Landing legs on a small drone are driven by a tiny gearmotor, and people will push them by hand. The gear you are to design turns loose on the legs' 2 mm shaft and drives it only through a slip coupling on its face. Needed: 100,000 a year.

The pinion has 11 teeth of module 0.3, 20 degrees, shifted +0.3, and is 2.2 mm wide. Its axis is 5.6 mm away, and bearing play may add to that. The ratio should be near 2.4. The belly leaves a round hollow of 9.1 mm for your gear.

On one side a hub is fixed to the shaft. It has four flat-topped teeth, 0.5 high, on a ring from 3 to 6 mm diameter; each flank takes 12.5 degrees. On the other side a spring of 4.2 mm outside diameter pushes your gear toward the hub with 24 N, and gains 4.6 N over 0.5 mm of lift. The coupling must hold 65 N mm and slip below 130, which is what the gearmotor bears. Reckon with friction of 0.15.

Gear and coupling face go into one piece, since a joint between them would have to carry the whole torque in a few millimetres. Teeth and ramps lie in one mould half and are metal injection moulded. I use 420 stainless, hardened because the ramps ratchet.

26 teeth give a ratio of 2.36. At this size a few hundredths of bearing play eat much of the mesh, so the teeth are long: an addendum of 1.3 modules, with a shift of -0.1 to suit the pinion. The tip circle is 7.8 + 2 × 0.36 = 8.5 mm, inside the hollow. The wheel is 2.2 mm wide, as the pinion, and its bore of 2.12 runs free on the shaft.

The four face teeth match the hub's, on the same 3 to 6 mm ring. At a mean radius of 2.25 mm the flanks stand at 45.5 degrees, so the coupling holds 24 × 2.25 × tan 54° = 74 N mm. Just before it jumps the spring gives 28.6 N, which makes 89. Both lie inside the limits.

The model, in CadQuery:

```python
"""Leg gear. It turns the shaft only through its face ramps, which ratchet when a leg is moved by hand."""

import math
import cadquery as cq

PLAY = 0.12
LEG_SHAFT_D = 2
GEAR_MODULE = 0.3
GEAR_TEETH = 26
GEAR_WIDTH = 2.2
GEAR_TOOTH = (-0.1, 1.3)
TOOTH_DEPTH = 2.5
CLUTCH_R = 3
CLUTCH_RISE = 0.5
CLUTCH_FLANK = 12.5


def tan(degrees):
    return math.tan(math.radians(degrees))


def polar(radius, degrees):
    return radius * math.cos(math.radians(degrees)), radius * math.sin(math.radians(degrees))


def ramps(diameter, bore, base, lobes, falling):
    """A ring on z = 0 with teeth whose helical flanks fall through (degrees from the middle, height)."""
    pitch, inner, outer = 360 / lobes, bore / 2 - 0.3, diameter / 2 + 0.3
    stations = [*falling, (pitch / 2, 0), *((pitch - angle, height) for angle, height in reversed(falling))]

    def radial(angle, height):
        corners = [(inner, 0), (outer, 0), (outer, base + height), (inner, base + height)]
        return cq.Wire.makePolygon([cq.Vector(*polar(r, angle), z) for r, z in corners], close=True)

    lobe = cq.Workplane(obj=cq.Solid.makeLoft([radial(*station) for station in stations], True))
    teeth = lobe
    for k in range(1, lobes):
        teeth = teeth.union(lobe.rotate((0, 0, 0), (0, 0, 1), k * pitch))
    ring = (
        cq.Workplane("XY")
        .workplane(offset=-1)
        .circle(diameter / 2)
        .circle(bore / 2)
        .extrude(base + falling[0][1] + 2)
    )
    return teeth.intersect(ring)


def clutch_ramps():
    """Four flat-topped teeth."""
    falling = [(0, CLUTCH_RISE), *(((45 - CLUTCH_FLANK + k * CLUTCH_FLANK) / 2, CLUTCH_RISE * (1 - k / 2)) for k in range(3))]
    return ramps(2 * CLUTCH_R, CLUTCH_R, 0.3, 4, falling)


def gear_profile(teeth, shift, addendum):
    """Involute teeth of 20 degrees, with a tenth of a module of backlash on each wheel."""
    pitch_r = GEAR_MODULE * teeth / 2
    tip_r = pitch_r + (shift + addendum) * GEAR_MODULE
    base_r, root_r = pitch_r * math.cos(math.radians(20)), tip_r - TOOTH_DEPTH * GEAR_MODULE

    def involute(r):
        a = math.acos(min(1, base_r / r))
        return math.degrees(math.tan(a) - a)

    def half(r):
        return math.degrees((math.pi / 2 - 0.1 + 2 * shift * tan(20)) * GEAR_MODULE / 2 / pitch_r) + involute(pitch_r) - involute(r)

    radii = [base_r + (tip_r - base_r) * share for share in (0, 0.2, 0.55, 1)]
    profile = cq.Workplane("XY").moveTo(*polar(root_r, -half(base_r)))
    for k in range(teeth):
        at = k * 360 / teeth
        rise = [polar(r, at - half(r)) for r in radii]
        fall = [polar(r, at + half(r)) for r in reversed(radii)]
        profile = (
            profile.lineTo(*rise[0])
            .spline(rise[1:], includeCurrent=True)
            .lineTo(*fall[0])
            .spline(fall[1:], includeCurrent=True)
            .lineTo(*polar(root_r, at + half(base_r)))
        )
        if k < teeth - 1:
            profile = profile.lineTo(*polar(root_r, at + 360 / teeth - half(base_r)))
    return profile.close()


gear = (
    gear_profile(GEAR_TEETH, *GEAR_TOOTH)
    .extrude(GEAR_WIDTH)
    .cut(cq.Workplane("XY").circle((LEG_SHAFT_D + PLAY) / 2).extrude(3 * GEAR_WIDTH, both=True))
    .union(clutch_ramps().translate((0, 0, GEAR_WIDTH - 0.2)))
)

result = gear
```
